Upper skin of the left wing panel on a small surveillance aircraft; it forms a closed box with a lower skin and a nose skin. Datum: x outward from the panel's root, y ahead of the flap hinge line.

- Panel length 2,690 mm. Leading edge 565 ahead at the root and 385 at the tip; depth 85 and 68 mm.
- The nose skin laps over its front edge by 14 mm, from about 55 mm behind the leading edge at the root.
- Its rear edge ends 10 mm ahead of the hinge line.
- Glued below it: ten ribs; seven straight 5 mm strips from root to tip, each needing a flat seat; three short strips; packers on the inner and rear spars.
- A 16 mm tool hole at x 150, y 290 reaches the wing bolt.
- In a 3.8 g pull-up it is compressed, sharing 2,440 N m with an aluminium spar 330 mm from the root.
- Sun, rain; 12 a year.

The skin works in compression and is bonded beside an aluminium spar, so it is aluminium too: both grow alike in the sun. 6061-T6 sheet is laser-cut flat and rolled, which needs no mould for twelve a year.

The skin is made up only of flats and of round bends that keep one radius from root to tip, so the sheet bends without stretching although the wing tapers. It has eight flats joined by seven gentle bends, with radii from 200 mm at the front to 1,100 mm at the rear. The flats give the strips their seats.

Thin sheet in compression buckles before it yields, and the buckling stress rises with the square of thickness. At 0.6 mm it is 1.44 times that of 0.5 mm sheet, for 20 % more weight. Whether it stays smooth at 3.8 g is to be shown in a load test.

The only hole is the 16 mm one over the wing bolt.

CAD program (CadQuery, mm):

```python
"""Left wing skin. x runs outward from the panel's root, y aft from the hinge line, so that all ahead of it is negative, and z up from the wing's flat underside."""

import math
import cadquery as cq

HINGE_Y, INCIDENCE = 1985, 3.5
PANEL = 2690
NOSE_ROOT, NOSE_OUTER, THICK_ROOT, THICK_OUTER = 565, 385, 85, 68  # leading edge ahead of the hinge line, and depth
NOSE_Z = 26
COVE_Z = 31
LIP = 10
WING_WALL = 1.4
SKIN_T = 0.5
UPPER_SKIN_T = 0.6
WING_BENDS = [(153, 80), (167, 200), (175.5, 400), (181, 600), (186, 750), (188.5, 900), (190.5, 1000), (192, 1100), (193.5, None)]  # the upper side: each flat's angle, and the outside radius after it
SPAR_Y, SPAR_Z = 1700, 56
LOCK_X = 150
WING_BOLT_WAY = 16


def sin(degrees):
    return math.sin(math.radians(degrees))


def cos(degrees):
    return math.cos(math.radians(degrees))


def crossing(test, inside, outside):
    """Where test() stops being true, between two values."""
    for _ in range(24):
        middle = (inside + outside) / 2
        inside, outside = (middle, outside) if test(middle) else (inside, middle)
    return inside


def wing_size(x):
    """Leading edge ahead of the hinge line, and depth."""
    return NOSE_ROOT + (NOSE_OUTER - NOSE_ROOT) * x / PANEL, THICK_ROOT + (THICK_OUTER - THICK_ROOT) * x / PANEL


def wing_height(x, y):
    nose, thick = wing_size(x)
    s = max(1 + y / nose, 0)
    return NOSE_Z + (COVE_Z - NOSE_Z) * s + (thick - (2 * NOSE_Z + COVE_Z) / 3) * 1.5 * math.sqrt(3 * s) * (1 - s)


def wing_top(x, count=400):
    nose = wing_size(x)[0]
    ys = [-nose + (nose - LIP) * (k / count) ** 2 for k in range(count + 1)]
    return [cq.Vector(x, y, wing_height(x, y)) for y in ys]


def wing_flat(angle):
    """A plane that faces outward and touches both end sections, with x along the span."""
    out = cq.Vector(0, -sin(angle), -cos(angle))
    start, end = [max(wing_top(x), key=out.dot) - out * (WING_WALL - SKIN_T) for x in (0, PANEL)]
    along = end - start
    return cq.Plane(start, along, out - cq.Vector(out.dot(along) / along.x, 0, 0))


def roll(before, after, radius):
    """A bend: a plane on its axis, with x toward the flat before it; its angle, and its outside radius."""
    n1, n2 = before.zDir, after.zDir
    axis = n1.cross(n2)
    d1 = n1.dot(before.origin) - radius
    d2 = n2.dot(after.origin) - radius
    centre = (n2.cross(axis) * d1 + axis.cross(n1) * d2) * (1 / axis.dot(axis))
    return cq.Plane(centre, n1, axis), math.degrees(n1.getAngle(n2)), radius


FLATS = [wing_flat(angle) for angle, _ in WING_BENDS]
ROLLS = [roll(before, after, radius) for before, after, (_, radius) in zip(FLATS, FLATS[1:], WING_BENDS)]
LAP, ROLLS = ROLLS[0][0], ROLLS[1:]  # the panel starts where the first bend ends
FLATS = FLATS[1:]
OVER_WING = SKIN_T - UPPER_SKIN_T  # depth of this skin's outside under the rolled line; it is negative, so the outside lies above that line


def wing_body(inset):
    """What lies so far inside the rolled skin."""
    body = cq.Workplane("XY", origin=(0, -700, NOSE_Z)).box(PANEL, 700 - LIP, 120 - NOSE_Z, centered=False)
    for plane in FLATS:
        body = body.cut(cq.Workplane(plane).workplane(offset=-inset).rect(4 * PANEL, 4 * PANEL).extrude(PANEL))
    for plane, angle, radius in ROLLS:
        r, far = radius - inset, radius + 1
        corner = (
            cq.Workplane(plane)
            .moveTo(r, 0)
            .threePointArc((r * cos(angle / 2), r * sin(angle / 2)), (r * cos(angle), r * sin(angle)))
            .lineTo(far * cos(angle), far * sin(angle))
            .lineTo(far, far * math.tan(math.radians(angle / 2)))
            .lineTo(far, 0)
            .close()
            .extrude(2 * PANEL, both=True)
        )
        body = body.cut(corner)
    return body


SPAR_IN_WING = cq.Location((0, 0, 0), (1, 0, 0), INCIDENCE) * cq.Location((0, SPAR_Y - HINGE_Y, SPAR_Z))


def wing_bolt_seat():
    """On the upper skin, over the wing bolt; z points straight out."""

    def over(z):
        return cq.Vector((SPAR_IN_WING * cq.Location((LOCK_X, 0, z))).toTuple()[0])

    def turn(plane):
        local = plane.toLocalCoords(over(45))
        return math.degrees(math.atan2(local.y, local.x))

    def reach(plane, z):
        local = plane.toLocalCoords(over(z))
        return math.hypot(local.x, local.y)

    plane, _, radius = min(ROLLS, key=lambda bend: abs(turn(bend[0]) - 2))
    at = over(crossing(lambda z: reach(plane, z) < radius - OVER_WING, 30, 70))
    centre = plane.toWorldCoords((0, 0, plane.toLocalCoords(at).z))
    return cq.Plane(at, None, at - centre)


def make_left_wing_skin():
    """The upper panel of the wing's torsion box. It is laid on first, and its glue lines are seen from below before the box is shut."""
    skin = wing_body(OVER_WING).cut(wing_body(SKIN_T))
    aft = LAP.zDir.cross(FLATS[0].zDir)
    ahead = cq.Workplane(cq.Plane(LAP.origin, LAP.zDir, aft)).rect(4 * PANEL, 4 * PANEL).extrude(-PANEL)
    bolt_way = cq.Workplane(wing_bolt_seat()).workplane(offset=2).circle(WING_BOLT_WAY / 2).extrude(-6)
    return skin.cut(ahead).cut(bolt_way)


result = make_left_wing_skin()
```
